Two angular contact bearings sit back to back on a 120 mm ground shaft seat, which is up to 0.02 mm over size. Their inner rings must be held 60 mm apart by this part. A locknut clamps the rings and the part together with about 20 kN.

The rings' side faces are flat from 122 to about 136 mm diameter. A stationary spacer, also 60 mm long and with a 168 mm bore, separates the outer rings. The two lengths must agree within 0.002 mm, because any difference changes the bearings' preload. Their common length makes up the two bearings' width: bearings and spacer together measure 116 mm, so it is 60 mm between bearings of exactly 28 mm.

The part turns at 200 rpm in grease and has to go on by hand. We build 60 spindles a year, with one in each.

Length is what matters here, so the shape is a plain ring that can be ground and lapped on both faces. It is turned from 42CrMo4 tube, hardened so that the faces keep their size, ground, then lapped side by side with the outer spacer. That makes the two equal. Their length is set by the two bearings, which are measured first, so the turned ring is left long enough to make up for narrow ones.

The bore is 120.06 mm: it slides over the seat and does not need to locate. The outside is 134 mm, inside the rings' flat faces and well clear of the outer spacer. The rings bear on it from 122 to 133 mm diameter, about 2,200 mm², so 20 kN presses with 9 N/mm². The clamping shortens the ring by 20,000 x 60 / (2,780 x 210,000) = 0.002 mm. A much thinner wall would shorten more and shift the preload.

CAD program (CadQuery, mm):

```python
"""Inner spacer."""

import cadquery as cq

FRONT_BORE = 120
SPACER_WALL = 7
SPACER_PLAY = 0.06
SPACER_L = 60
INNER_SPACER = (FRONT_BORE + SPACER_PLAY, FRONT_BORE + 2 * SPACER_WALL, SPACER_L)
SPACER_EDGE = 0.5


def ring(bore, outside, length, edge=SPACER_EDGE):
    return (
        cq.Workplane("XY")
        .circle(outside / 2)
        .circle(bore / 2)
        .extrude(length)
        .edges("%CIRCLE")
        .chamfer(edge)
    )


result = ring(*INNER_SPACER)
```
